The two sides of a toy cabin are tied together by axles laid end to end. At each joint a short coupling holds the two axles.

Take the joint between the axles as zero, along their common axis.
- From each side comes a cross axle, 4.78 mm over arms 1.8 mm thick, which ends 0.15 mm short of zero.
- Both must slide in by hand with 5 to 12 N and stay put in play.
- A bush faces the coupling at -8.1 mm and a cabin frame at +8.1 mm. The axle on the frame's side has a collar, 6 mm across, that stands out of the frame to +8.0 mm.
- A beam's edge runs 4.3 mm from the axis.
- The coupling is used indoors and is pulled apart and rebuilt often.
- Four a kit make 200,000 a year.

A tube with a cross-shaped hole does the job, moulded in ABS and standing along the mould's pull, with a core from each end. It is 15.8 mm long, which leaves 0.2 mm at each face and 0.1 mm at the collar, and 7.2 mm in diameter, which clears the beam beside it by 0.7 mm.

The hole has 0.07 mm of play except at two flats, 4.70 mm apart in the middle. Draft opens them toward the ends, so each axle enters freely and is gripped over about its last 4 mm. There is no slit: the wall of about 1.1 mm over the arms has to spring by itself, so the push force needs a test.

Between the arms the plastic would be 2.1 mm thick and would sink. Four flutes, 0.6 mm deep, bring it down to 1.5 mm and give fingers a hold. A lead-in of about 0.22 mm at each mouth finds the axle.

The model, in build123d:

```python
"""Sleeve. Joins two axles end to end; four flutes lie between the arms of its cross hole."""

import math
from build123d import *

PITCH = 8
AXLE, AXLE_ARM = 4.78, 1.8  # cross axle, over its arms and through one
CROSS_PLAY = 0.07  # a cross hole clears the axle by this much, over the arms and across each
GRIP = 0.08  # but for two flats on opposite arms, which spring apart by this much: 5 to 12 N to slide
DRAFT = 0.55
LEAD_IN = 0.3
TUBE = 7.2  # outside diameter, in the middle
FLUTE, FLUTE_DEEP = 2.0, 0.6
FIT = 0.1  # each half of the sleeve is this much shorter than PITCH


def cross(play=0):
    """Section of a cross axle, or with play of the room round it."""
    span, arm, root = AXLE + play, AXLE_ARM + play, 0.4
    with BuildSketch() as section:
        Rectangle(span + 1, arm)
        Rectangle(arm, span + 1)
        Circle(span / 2, mode=Mode.INTERSECT)
        fillet([v for v in section.vertices() if math.hypot(v.X, v.Y) < arm], root)
    return section.sketch


def cross_hole(deep, chamfered=True):
    """A cross hole from its waist at z = 0 to its chamfered mouth. Only the flats at the ends of its y arms touch the axle."""
    with BuildSketch() as section:
        add(cross(CROSS_PLAY))
        Rectangle(PITCH, AXLE - GRIP, mode=Mode.INTERSECT)
    with BuildPart() as hole:
        extrude(section.sketch, deep, taper=-DRAFT)
        if chamfered:
            extrude(Pos(0, 0, deep - LEAD_IN) * section.sketch, LEAD_IN, taper=-45)
    return hole.part


with BuildPart() as sleeve:
    with BuildSketch():
        Circle(TUBE / 2)
        with PolarLocations(TUBE / 2 + FLUTE / 2 - FLUTE_DEEP, 4, 45):
            Circle(FLUTE / 2, mode=Mode.SUBTRACT)
    extrude(amount=PITCH - FIT, taper=DRAFT)
    add(cross_hole(PITCH - FIT), mode=Mode.SUBTRACT)
    mirror(about=Plane.XY)

result = sleeve.part
```
